Staff slide a 2.9 kg battery into a robot's chest from the front, by hand and without seeing its connector. A guide on the battery shelf must lead it there. Five are needed a year.

Datum: robot's middle plane x = 0, y rearward from the shoulder line, heights from the shelf's top face, in mm.

- Pack: x −66 to 66, y −62 to 34 when home, resting on the shelf. Its +x flank has a groove 3 deep, from height 7.6 to 14.4.
- Side walls of the chest: x = ±73.
- Shelf: 6 thick, from y −60 to 50, with M3 threads at x = ±69.5, y = −24 and 16.
- Connector: stands at height 20, y 34.2 to 47, x −26 to 26, with two 2.9 mm screws at x = ±22, y = 41 that reach 10 in. It floats 0.4 each way.
- The pack must not go in turned round.

The connector forgives 0.4 mm, so the rails leave the pack 0.4 mm on each side. One printed PA12 piece holds both rails, the end stop and the connector's seat in one relation, and five a year do not pay for a mould.

The rails fill the gap to the chest's walls: 6.3 mm thick and 20 mm high, with 0.3 mm left outside. M3 × 25 screws run down through them into the shelf, so the nylon is clamped and carries no thread there.

At the mouth each rail flares by 4.8 mm over 12 mm to catch a pack held askew. A key on the +x rail, 6 mm high and 3 mm deep, fits the groove. It rises on a ramp and blocks a pack that is turned round. A ramp right behind the flare would start at y −74, 14 mm before the shelf's front edge, and staff would have to hold the pack within 0.4 mm of its height by hand to find the key. So the ramp runs from y 0 to 12. There 60 of the pack's 96 mm already lie on the shelf, which carries its weight and sets its height, and a pack that is turned round still stops short of the connector.

A 4 mm wall ends the travel 0.1 mm behind the pack's home position. Behind the pack a solid platform lifts the connector to height 20 and gives its screws 10 mm of nylon.

The part in build123d (millimetres):

```python
"""Battery guide. x and y are the brief's; the shelf's top face, height 0 there, lies at z = -151 here."""

import math
from types import SimpleNamespace as Sizes
from build123d import *

PITCH = {2: 0.4, 2.5: 0.45, 3: 0.5, 4: 0.7, 5: 0.8, 6: 1, 8: 1.25, 10: 1.5}
CLEARANCE = {2: 2.4, 2.2: 2.6, 2.5: 2.9, 2.9: 3.4, 3: 3.4, 4: 4.5, 5: 5.5, 6: 6.6}
HEAD = {2: 3.8, 2.2: 4.2, 2.5: 4.5, 2.9: 5.5, 3: 5.5, 4: 7, 5: 8.5, 6: 10}
PILOT = {2.2: 1.7, 2.9: 2.3}  # for thread-forming screws in nylon
SUNK_HEAD = 2.24  # ISO 10642 head, in diameters
DRILL_POINT = 0.3  # length of a 118 degree point, in diameters
X, Y, Z = Vector(1, 0, 0), Vector(0, 1, 0), Vector(0, 0, 1)
CUT = Mode.SUBTRACT
BOTH = (1, -1)


class Screws:
    """A set of equal screws: where their heads seat, the way they are driven, and the thickness that they pass before the thread."""

    def __init__(self, kind, d, length, grip, way, seats):
        self.kind, self.d, self.length, self.grip, self.way, self.seats = kind, d, length, grip, way, [Vector(p) for p in seats]
        self.name = {"cap": f"Cap screw M{d}x{length}", "sunk": f"Countersunk screw M{d}x{length}", "button": f"Button screw M{d}x{length}",
                     "tapping": f"Tapping screw {d}x{length}"}[kind]

    def mirrored(self, side=-1):
        """The set for the other side of x = 0."""
        return Screws(self.kind, self.d, self.length, self.grip, flip(self.way, side), [flip(p, side) for p in self.seats])

    def seen_from(self, place):
        """The set in the frame of a piece that stands at place."""
        back = place.inverse()
        return Screws(self.kind, self.d, self.length, self.grip, turned_by(back, self.way), [moved_by(back, p) for p in self.seats])


def flip(point, side):
    x, y, z = point
    return Vector(side * x, y, z)


def moved_by(place, point):
    return (place * Location(Vector(point))).position


def turned_by(place, way):
    return moved_by(place, way) - place.position


def aim(origin, z_dir, x_dir=None):
    """A place whose z looks along z_dir; x as near to x_dir as it can be."""
    z_dir = Vector(z_dir).normalized()
    x_dir = Vector(x_dir) if x_dir is not None else X if abs(z_dir.X) < 0.9 else Y
    return Location(Plane(Vector(origin), x_dir=x_dir - z_dir * x_dir.dot(z_dir), z_dir=z_dir))


RIB = Sizes(inner=73, outer=81, top=44)  # the two side plates
SHELF = Sizes(z=-157, front=-60, back=50, screws=(-40, 36), tongue=0)
BATTERY = Sizes(half=66, front=-62, back=34, height=140, grams=2900)
GUIDE = Sizes(play=0.4, outer=RIB.inner - 0.3, mouth=-86, flare=12, wall=4, height=20, key=(8, 14), key_deep=3, ramp=(0, 12))  # ramp: the y over which the key rises, where the shelf already carries the pack
GUIDE_SCREWS = Screws("button", 3, 25, GUIDE.height, -Z, [(x * 69.5, y, SHELF.z + 6 + GUIDE.height) for x in BOTH for y in (-24, 16)])
DOCK = Sizes(half=18, ears=26, ear=3, back=47, height=16, nose=(15, 8, 5), lead_in=1.5, floor=SHELF.z + 6 + GUIDE.height)  # nose: half width, length, half height
DOCK_SCREWS = Screws("tapping", 2.9, 13, DOCK.ear, -Z, [(x * 22, 41, DOCK.floor + DOCK.ear) for x in BOTH])


def outline(corners):
    """A face through (u, v) corners; a third number rounds that corner."""
    points, runs = [Vector(c[0], c[1]) for c in corners], []
    for k, corner in enumerate(corners):
        here, radius = points[k], corner[2] if len(corner) > 2 else 0
        back, on = (points[k - 1] - here).normalized(), (points[(k + 1) % len(points)] - here).normalized()
        half = math.radians(back.get_angle(on)) / 2
        if radius:
            run = radius / math.tan(half)
            runs.append((here + back * run, here + (back + on).normalized() * (radius / math.sin(half) - radius), here + on * run))
        else:
            runs.append((here,))
    return joined(runs)


def joined(runs):
    """A face from arcs (three points) and corners (one point), with straight lines between them."""
    edges = []
    for run, following in zip(runs, runs[1:] + runs[:1]):
        if len(run) == 3:
            edges.append(Edge.make_three_point_arc(*run))
        if (run[-1] - following[0]).length > 1e-5:
            edges.append(Edge.make_line(run[-1], following[0]))
    return Face(Wire(edges))


def rect(u0, u1, v0, v1, radius=0):
    return outline([(u0, v0, radius), (u1, v0, radius), (u1, v1, radius), (u0, v1, radius)])


def symmetric(half):
    """All corners of an outline, from those with u >= 0."""
    return [*half, *((-c[0], *c[1:]) for c in reversed(half) if c[0])]


def prism(axis, face, start, end, mode=Mode.ADD, at=Location()):
    """Extrudes a sketch along x (u, v are y, z), y (x, z) or z (x, y)."""
    start, end = sorted((start, end))
    plane = {"x": Plane.YZ.offset(start), "y": Plane.XZ.offset(-end), "z": Plane.XY.offset(start)}[axis]
    extrude(face.moved(at * plane.location), amount=end - start, dir=turned_by(at, plane.z_dir), mode=mode)


def block(x0, x1, y0, y1, z0, z1, mode=Mode.ADD, at=Location()):
    prism("z", rect(x0, x1, y0, y1), z0, z1, mode, at)


def half_section(corners):
    """The sketch of a round piece from (radius, z) corners; a third number chamfers that corner."""
    points, spots = [Vector(c[0], 0, c[1]) for c in corners], []
    for k, corner in enumerate(corners):
        sides = (points[k - 1], points[(k + 1) % len(points)])
        spots += [points[k] + (p - points[k]).normalized() * corner[2] for p in sides] if len(corner) > 2 else [points[k]]
    return Face(Wire.make_polygon(spots))


def bored(corners, spots, way):
    """Cuts holes of one (radius, depth) profile."""
    tool = Solid.revolve(half_section(corners), 360, Axis.Z)
    add([tool.moved(aim(p, way)) for p in spots], mode=CUT)


def holes(diameter, spots, way, depth, lead_in=0):
    """Plain holes, through or blind, as deep as depth; lead_in chamfers the mouth."""
    mouth = [(diameter / 2 + lead_in, 0), (diameter / 2, lead_in)] if lead_in else [(diameter / 2, 0)]
    bored([(0, 0), *mouth, (diameter / 2, depth), (0, depth)], spots, way)


def clear(screws, above=0):
    """Clearance holes for a set of screws, with room for the heads so far above their seats."""
    r, deep = CLEARANCE[screws.d] / 2, screws.grip + 0.01
    head = SUNK_HEAD * screws.d / 2 if screws.kind == "sunk" else HEAD[screws.d] / 2 + 0.5
    seat = [(head, 0), (r, head - r)] if screws.kind == "sunk" else [(head, 0), (r, 0)] if above else [(r, 0)]
    bored([(0, -above), *([(head, -above)] if above else []), *seat, (r, deep), (0, deep)], screws.seats, screws.way)


def tap(screws, through=0):
    """Tapped holes for a set of screws (pilot holes for thread-forming ones); through: the wall that they run right through."""
    mouths, reach = [p + screws.way * screws.grip for p in screws.seats], screws.length - screws.grip
    if screws.kind == "tapping":
        return holes(PILOT[screws.d], mouths, screws.way, through or reach + 0.8)
    if through:
        return holes(screws.d, mouths, screws.way, through)
    r, pitch = screws.d / 2, PITCH[screws.d]
    core, thread = round(screws.d - pitch, 1) / 2, reach + 2 * pitch
    bored([(0, 0), (r, 0), (r, thread), (core, thread), (core, thread + 2 * pitch), (0, thread + 2 * pitch + 2 * DRILL_POINT * core)], mouths, screws.way)


g, b, floor = GUIDE, BATTERY, SHELF.z + 6
rail, throat, stop = b.half + g.play, g.mouth + g.flare, b.back + 0.1
with BuildPart() as guide:
    block(-g.outer, g.outer, g.mouth, stop + g.wall, floor, floor + g.height)
    prism("z", outline(symmetric([(g.outer - 1.5, g.mouth), (rail, throat), (rail, stop)])), floor, floor + g.height, CUT)
    block(-DOCK.ears - 1, DOCK.ears + 1, stop, DOCK.back, floor, DOCK.floor)
    tap(DOCK_SCREWS)
    prism("z", outline([(rail, g.ramp[0]), (rail + 1, g.ramp[0]), (rail + 1, stop + 1), (rail - g.key_deep, stop + 1), (rail - g.key_deep, g.ramp[1])]), floor + g.key[0], floor + g.key[1])
    clear(GUIDE_SCREWS)

result = guide.part
```
